An operator sets a pump's portion by sliding a magnetic switch along its upright air cylinder, on a rail with a scale read from the front (200 a year, in a damp cabinet). From the centre of the cylinder's top face (x right, y rearwards), a plate above it has M5 threads in its side at x 60, y ±9, 8 mm up, and the cylinder's lower end, 421 down, has M8 threads at (28.25, ±28.25) round a 45 mm spigot. Two switches, 30 mm wide, 28 high and 22 deep, have their backs at x 60, with M5 screws and tenons 7.7 wide and 20 high: the upper is set once within 5 mm of 60.5 down, the lower moves from 160.5 to 360.5 down, 26 ml for every 10 mm, and its two air tubes roll in a loop to clamps with M3 screws at x 49, y 57, 240.5 and 370.5 down.

The rail guides both switches, shows the setting and anchors the tubes, all in one piece of 3 mm 304 stainless. A laser cuts the slots and engraves the scale, and the brake folds the rest.

It is fixed at both ends, so it can't swing away from the cylinder and take the switches out of the magnet's reach. The top holes are 5.5 mm wide and 14 mm long, to allow for the cylinder's length: a cylinder of this size may be 3.3 mm over (0.8 on its body and 2.5 on its stroke). Holes only 2 mm longer than wide would give an M5 screw 1.25 mm either way, and could miss the plate's threads by 2 mm. These give it 4.5 mm either way, which leaves 1.2 mm for the error of the rail's own fold. A washer under each head bridges the hole. The foot widens to 80 mm for the two M8 screws and is cut out round the spigot.

The slots are 8 mm wide for the 7.7 mm tenons. The lower is 220 mm long, travel plus tenon, so its ends are the stops; the upper is 30 mm.

The scale is on a flange folded towards the cylinder, facing the front. It ends at x 44 and leaves 6 mm of the switch in view, whose top edge is the pointer. Ticks are 10 mm apart, every fifth one longer. Two tabs folded inwards at the rear are tapped M3 for the clamps.

CAD program (CadQuery, mm):

```python
"""Switch rail. Hangs from the plate above the cylinder; its foot is screwed to the cylinder's lower end. The stroke's scale is on a flange that faces the front.
Two tabs behind it carry the clamps of the lower switch's tubes."""

import cadquery as cq

CLEAR = {3: 3.4, 4: 4.5, 5: 5.5, 6: 6.6, 8: 9, 10: 11}
PLATE, PLATE_R = 3, 4  # the sheet's thickness and inside bend radius
FRAME_Z = 894
STROKE = 300
CYL_L = 121 + STROKE
CYL_SQUARE = 56.5
CYL_SPIGOT = 45
CYL_PISTON = 31
CYL_END = (CYL_L - STROKE - CYL_PISTON) / 2
SPACER_L = 130
MOUNT_W = 120
MOUNT_T = 16
CYL_Z = FRAME_Z - SPACER_L - MOUNT_T
SWITCH_H = 28
SWITCH_T = 22
SWITCH_TRAVEL = 200
SWITCH_PORT_Y = 9
SOCKET_PROUD = 6
SWITCH_Z = CYL_Z - CYL_END - CYL_PISTON / 2
SWITCH_RAIL_W = 36
RAIL_FOOT_W = 80
RAIL_SCREW_PITCH = 18
RAIL_THREAD = 5
RAIL_SCREW_SLOT_L = 14  # suits a cylinder up to 3.3 over length; the screws take washers
SLOT_W, TENON_L, TICK_PITCH = 8, 20, 10
HOME_SETTING = 10  # the upper switch is set to the piston's magnet within this
FULL_STROKE_Z = SWITCH_Z - STROKE - CYL_Z + SWITCH_H / 2  # the lower switch's top edge is the scale's index
SCALE_W, SCALE_L, SCALE_Z, TICK_MARGIN = 19, SWITCH_TRAVEL + 2 * TICK_PITCH, FULL_STROKE_Z + SWITCH_TRAVEL / 2, 1
TICKS = [(FULL_STROKE_Z + n * TICK_PITCH, 4 if n % 5 else 8) for n in range(SWITCH_TRAVEL // TICK_PITCH + 1)]  # height and length
LOOP_R = 27
LOOP_CLAMP_H = 6
LOOP_THREAD = 3
LOOP_TAB_W, LOOP_TAB_L, LOOP_TAB_PITCH = 16, 26, 130  # the rail's upper tab is at the middle of the travel of the lower switch's air sockets
LOOP_ANCHOR = cq.Vector((MOUNT_W - SWITCH_T) / 2, SWITCH_PORT_Y + 2 * LOOP_R, FULL_STROKE_Z + SOCKET_PROUD + SWITCH_TRAVEL / 2)
LOOP_SEATS = [LOOP_ANCHOR - cq.Vector(0, LOOP_CLAMP_H, n * LOOP_TAB_PITCH) for n in (1, 0)]


def round_bend(sheet, outside, inside):
    """Round a sheet's bend, given the middles of its outer and inner edges."""
    return (
        sheet.edges(cq.selectors.NearestToPointSelector(outside)).fillet(PLATE_R + PLATE)
        .edges(cq.selectors.NearestToPointSelector(inside)).fillet(PLATE_R)
    )


face, toe, top = MOUNT_W / 2 + PLATE, 17, MOUNT_T + 2
upper, front = SWITCH_Z - CYL_Z, -SWITCH_RAIL_W / 2 - PLATE_R - PLATE

# rail and foot
strip = (
    cq.Workplane("XZ")
    .polyline([(toe, -CYL_L), (toe, -CYL_L - PLATE), (face, -CYL_L - PLATE), (face, top), (face - PLATE, top), (face - PLATE, -CYL_L)])
    .close()
    .extrude(RAIL_FOOT_W / 2, both=True)
)
strip = round_bend(strip, (face, 0, -CYL_L - PLATE), (face - PLATE, 0, -CYL_L))

# the rail is narrower than its foot
edge = (
    cq.Workplane("YZ", origin=(face, 0, 0))
    .polyline([(SWITCH_RAIL_W / 2, top), (SWITCH_RAIL_W / 2, 42 - CYL_L), (RAIL_FOOT_W / 2, 20 - CYL_L), (RAIL_FOOT_W / 2, top)])
    .close()
    .extrude(-PLATE)
)
strip = strip.cut(edge).cut(edge.mirror("XZ"))

# slots of the switches and of the rail's screws
slots = (
    cq.Workplane("YZ", origin=(face, 0, 0))
    .pushPoints([(0, upper - STROKE + SWITCH_TRAVEL / 2)])
    .slot2D(SWITCH_TRAVEL + TENON_L, SLOT_W, 90)
    .pushPoints([(0, upper)])
    .slot2D(HOME_SETTING + TENON_L, SLOT_W, 90)
    .pushPoints([(-RAIL_SCREW_PITCH / 2, MOUNT_T / 2), (RAIL_SCREW_PITCH / 2, MOUNT_T / 2)])
    .slot2D(RAIL_SCREW_SLOT_L, CLEAR[RAIL_THREAD], 90)
    .extrude(-PLATE)
)
strip = strip.cut(slots)

# flange of the scale
flange = (
    cq.Workplane("XY", origin=(0, 0, SCALE_Z))
    .polyline([(face - PLATE, -SLOT_W), (face - PLATE, front + PLATE), (face - SCALE_W, front + PLATE),
               (face - SCALE_W, front), (face, front), (face, -SLOT_W)])
    .close()
    .extrude(SCALE_L / 2, both=True)
)
strip = strip.union(round_bend(flange, (face, front, SCALE_Z), (face - PLATE, front + PLATE, SCALE_Z)))

# tabs of the clamps
for seat in LOOP_SEATS:
    tab = (
        cq.Workplane("XY", origin=(0, 0, seat.z))
        .polyline([(face, SLOT_W), (face, seat.y), (face - LOOP_TAB_L, seat.y), (face - LOOP_TAB_L, seat.y - PLATE),
                   (face - PLATE, seat.y - PLATE), (face - PLATE, SLOT_W)])
        .close()
        .extrude(LOOP_TAB_W / 2, both=True)
    )
    tab = round_bend(tab, (face, seat.y, seat.z), (face - PLATE, seat.y - PLATE, seat.z))
    thread = cq.Workplane("XZ", origin=seat.toTuple()).circle(LOOP_THREAD / 2).extrude(PLATE)
    strip = strip.union(tab.cut(thread))

# ticks of the scale
ticks = cq.Workplane("XZ", origin=(0, front, 0))
for z, length in TICKS:
    ticks = ticks.moveTo(face - SCALE_W + TICK_MARGIN + length / 2, z).rect(length, 0.2)
strip = strip.cut(ticks.extrude(-0.3))

# the foot's spigot and screws
foot_holes = (
    cq.Workplane("XY", origin=(0, 0, -CYL_L))
    .circle((CYL_SPIGOT + 3) / 2)
    .pushPoints([(CYL_SQUARE / 2, -CYL_SQUARE / 2), (CYL_SQUARE / 2, CYL_SQUARE / 2)])
    .circle(CLEAR[8] / 2)
    .extrude(-PLATE)
)
strip = strip.cut(foot_holes)

result = strip
```
